Seal the battery door of an outdoor robot. The door is opened by hand in the field at every battery change, often in rain and with muddy gloves.

- Doorway in the wall: 132 wide, 106 high, corner radius 6 mm.
- Door: flat, 164 x 126 mm, corner radius 6, centred on the doorway.
- Four thumb screws at 74 mm to each side of the centre and 43 mm above and below it. Each passes through a spacer, 10 mm outside and 4 mm long, which sets the gap between door and wall.
- Finger force on the screws must close it.
- It must stay with the door when that comes off, and recover after each opening.
- Ten a year, plus spares.

The spacers fix the closed gap at 4 mm, so the free choice is how thick the seal starts. I take 6 mm closed-cell EPDM foam. It is squeezed by a third, which takes up unevenness in a thin painted wall and still closes with finger force. Closed cells keep water out of the foam itself.

The shape is a flat frame that covers the whole overlap of door and wall: 16 mm wide at the sides and 10 mm at top and bottom. The screws lie in the middle of the wide sides. Their 10 mm holes fit round the spacers and leave 3 mm of foam on each side, so the seal is not broken there.

The sheet is self-adhesive and sticks to the door, so it comes off with it. It is cut flat by laser, which needs no die for so few pieces.

The part in FreeCAD (millimetres):

```python
"""Door gasket."""

import FreeCAD as App
import Part
from FreeCAD import Vector

DOOR_FOAM_T = 6
DOORWAY = (132, 106)
DOOR_LAP = (16, 10)
DOOR_SCREWS = [(a * (DOORWAY[0] + DOOR_LAP[0]) / 2, b * (DOORWAY[1] / 2 - 10)) for a in (-1, 1) for b in (-1, 1)]
WASHER = {3: (3.2, 7, 0.5), 5: (5.3, 10, 1), 6: (6.4, 12, 1.6), 8: (8.4, 16, 1.6), 10: (10.5, 20, 2)}


def holes(diameter, *places):
    """Through holes at the given places."""
    return [Part.makeCylinder(diameter / 2, DOOR_FOAM_T + 2, Vector(x, y, -1)) for x, y in places]


def doorway(lap=(0, 0)):
    """The opening in the rear wall, or with a lap the outline of what covers it."""
    width, height = DOORWAY[0] + 2 * lap[0], DOORWAY[1] + 2 * lap[1]
    box = Part.makeBox(width, height, DOOR_FOAM_T, Vector(-width / 2, -height / 2, 0))
    corners = [e for e in box.Edges if abs(e.Vertexes[0].Z - e.Vertexes[1].Z) > 1]
    return box.makeFillet(6, corners)


gasket = doorway(DOOR_LAP).cut(doorway())
gasket = gasket.cut(holes(WASHER[5][1], *DOOR_SCREWS))

result = gasket
Part.show(result)
```
